- Closes the battery bay under a small quadcopter and carries the cell. The user opens it by hand at every charge.
- Datum: body centre, nose +y, z from the ground.
- Belly floor: z 8 to 9. Opening 21 wide from y -23.3 to 17.5, then 15.2 wide to y 22.8.
- Ledges over the opening's rear sides: underside z 9, inner edges x ±9.4, y -23.3 to -16.5.
- Free space inside: behind the opening, 2 mm above the floor at x ±5.5 to ±9.4; in front of the bay, y 17.8 to 24, up to z 20.
- Cell: 20 x 32 x 7, 8.1 g, resting at z 9 from y -15.7 to 16.3. It warms in use.
- Hard landing: the cell presses down with 16 N for 2 ms.
- Below the belly: at least 5 mm free to the ground.
- 200,000 a year.

Opening at every charge, without tools, asks for a door that hooks in at one end and springs shut at the other. In ABS both come in one moulding.

Two toes, 3 mm wide, reach 1.4 mm behind the opening. At the front stands a U-shaped latch, 8 mm wide, with 1.1 mm legs and a 1 mm gap. It rises to z 16.6 so that a long leg bends, not a short one. Its barb overlaps the floor by 0.7 mm, and a tab below takes the fingernail.

The cell's 16 N acts over a 47 mm span, about 124 N mm. The 1 mm plate alone would see 47 MPa, near ABS's yield. Two ribs outside, 1.1 wide and 2 high, lower that to 28 MPa and shield the tab. Three air slots run lengthwise, so they cut less from the bending section than slots across it would.

Toes and barb have 0.15 mm of play over the floor, so the latch still catches when mouldings vary.

CAD program (CadQuery, mm):

```python
"""Battery door. The latch lets go after 1.05 at the worst and closes up after 1.15, at 1.2 % of strain. Two ribs outside carry the cell in a hard landing, and guard tab and slots."""

import math
import cadquery as cq

WALL, BELLY_WALL = 1, 1.1
RIB = 1
DRAFT, SHUT_OFF = 1, 3  # the second where steel shuts on steel
PLAY = 0.1  # a side, between mouldings
BELLY_Z = 8
FLOOR_Z = BELLY_Z + WALL
BAY_W = 21
BAY_FRONT = 16.6
DOOR_LEDGE = 0.9
CATCH_PLAY = 0.15  # round the door, and under every barb, so that it catches at either limit of the mouldings
OPENING_REAR = -23.3
OPENING_FRONT = 22.8
LATCH_OPENING_W = 15.2
DOOR_VENT, DOOR_VENT_PITCH = (18, 1.6), 4
DOOR_RIB_X, DOOR_RIB_H = 6.7, 2
TOE_X, TOE_W, TOE_REACH = 7.6, 3, 1.4
LATCH_W, LATCH_T, LATCH_GAP, LATCH_TOP, LATCH_BARB, LATCH_TAB = 8, 1.1, 1, 16.6, 0.7, 1.4


def drafted(x0, x1, y0, y1, z0, z1, angle=DRAFT):
    """An oblong block, true to size at z0, run to z1 with sides that lean in by angle."""
    centre = ((x0 + x1) / 2, (y0 + y1) / 2, z0)
    return cq.Workplane("XY", origin=centre).rect(x1 - x0, y1 - y0).extrude(z1 - z0, taper=angle)


def lean(height, angle=DRAFT):
    return height * math.tan(math.radians(angle))


LATCH_Y = OPENING_FRONT - 0.5  # outer face of the latch's free leg; a finger nail enters in front of it
LATCH_ROOT_Y = LATCH_Y - LATCH_T - LATCH_GAP
CATCH_Z = FLOOR_Z + CATCH_PLAY  # underside of barb and toes
DOOR_TAIL_Y = OPENING_REAR + CATCH_PLAY
LATCH_FOOT_Z = BELLY_Z - LATCH_TAB - 0.4  # the gap between the legs runs out past the tab


def latch_loop(inset, z0, width):
    """The latch's U across x: its outside, or with an inset the gap between its legs."""
    radius, y = LATCH_T + LATCH_GAP / 2 - inset, LATCH_Y - LATCH_T - LATCH_GAP / 2
    bend_z = LATCH_TOP - LATCH_T - LATCH_GAP / 2
    foot = radius + lean(bend_z - z0, 0.6)
    return (
        cq.Workplane("YZ")
        .moveTo(y - radius, bend_z)
        .lineTo(y - foot, z0)
        .lineTo(y + foot, z0)
        .lineTo(y + radius, bend_z)
        .threePointArc((y, bend_z + radius), (y - radius, bend_z))
        .close()
        .extrude(width / 2, both=True)
    )


def latch_sides():
    """The latch narrows toward its bend, so that the steel in its gap shuts on the core at a lean."""
    plan = (-LATCH_W / 2, LATCH_W / 2, BAY_FRONT, OPENING_FRONT + 3)
    return drafted(*plan, BELLY_Z, LATCH_TOP + 1, SHUT_OFF).union(drafted(*plan, BELLY_Z, BELLY_Z - LATCH_TAB))


wide, narrow, slot = BAY_W / 2 - CATCH_PLAY, LATCH_OPENING_W / 2 - CATCH_PLAY, LATCH_W / 2 + 1
tail, front, tip = DOOR_TAIL_Y, BAY_FRONT + DOOR_LEDGE - 3 * PLAY, OPENING_FRONT - CATCH_PLAY

rib = (
    drafted(-BELLY_WALL / 2, BELLY_WALL / 2, tail + 0.3, tip - 0.3, BELLY_Z, BELLY_Z - DOOR_RIB_H, 2)
    .faces("<Z")
    .edges("|X")
    .chamfer(1.5)
)

# barb with its lead-in
barb_y = OPENING_FRONT + LATCH_BARB
barb = (
    cq.Workplane("YZ")
    .polyline([(LATCH_Y - 0.3, CATCH_Z), (barb_y, CATCH_Z), (barb_y - 0.05, CATCH_Z + 0.4), (LATCH_Y - 0.3, CATCH_Z + 3)])
    .close()
    .extrude(LATCH_W / 2, both=True)
)
latch = (
    latch_loop(0, BELLY_Z - LATCH_TAB, LATCH_W)
    .cut(drafted(-LATCH_W, LATCH_W, 0, LATCH_ROOT_Y + LATCH_GAP / 2, BELLY_Z, 0, 0))  # only the free leg stands out, as a tab
    .union(barb)
    .cut(latch_loop(LATCH_T, LATCH_FOOT_Z, LATCH_W + 2))
    .intersect(latch_sides())
)

heel, end = tail + RIB, OPENING_REAR - TOE_REACH
toe = (
    cq.Workplane("YZ")
    .polyline([
        (heel, CATCH_Z + RIB), (end, CATCH_Z + RIB), (end, CATCH_Z + 0.3), (end + 0.5, CATCH_Z),
        (tail + 0.05, CATCH_Z), (tail + 0.05, FLOOR_Z - 0.5), (heel, FLOOR_Z - 0.5),
    ])
    .close()
    .extrude(TOE_W / 2, both=True)
)

# the slots run along the span, which keeps the door stiff
vents = (
    cq.Workplane("XY", origin=(0, 0, BELLY_Z))
    .rarray(DOOR_VENT_PITCH, 1, 3, 1)
    .slot2D(*DOOR_VENT, 90)
    .extrude(WALL)
)

door = (
    drafted(-wide, wide, tail, front, BELLY_Z, FLOOR_Z, 2)
    .union(drafted(-narrow, narrow, 0, LATCH_ROOT_Y, BELLY_Z, FLOOR_Z, 2))
    .union(drafted(slot, narrow, 0, tip, BELLY_Z, FLOOR_Z, 2))  # a prong on either side of the latch
    .union(drafted(-narrow, -slot, 0, tip, BELLY_Z, FLOOR_Z, 2))
    .cut(vents)
    .union(latch)
)
for side in (1, -1):
    door = door.union(toe.translate((side * TOE_X, 0, 0)))
    door = door.union(rib.translate((side * DOOR_RIB_X, 0, 0)))

result = door
```
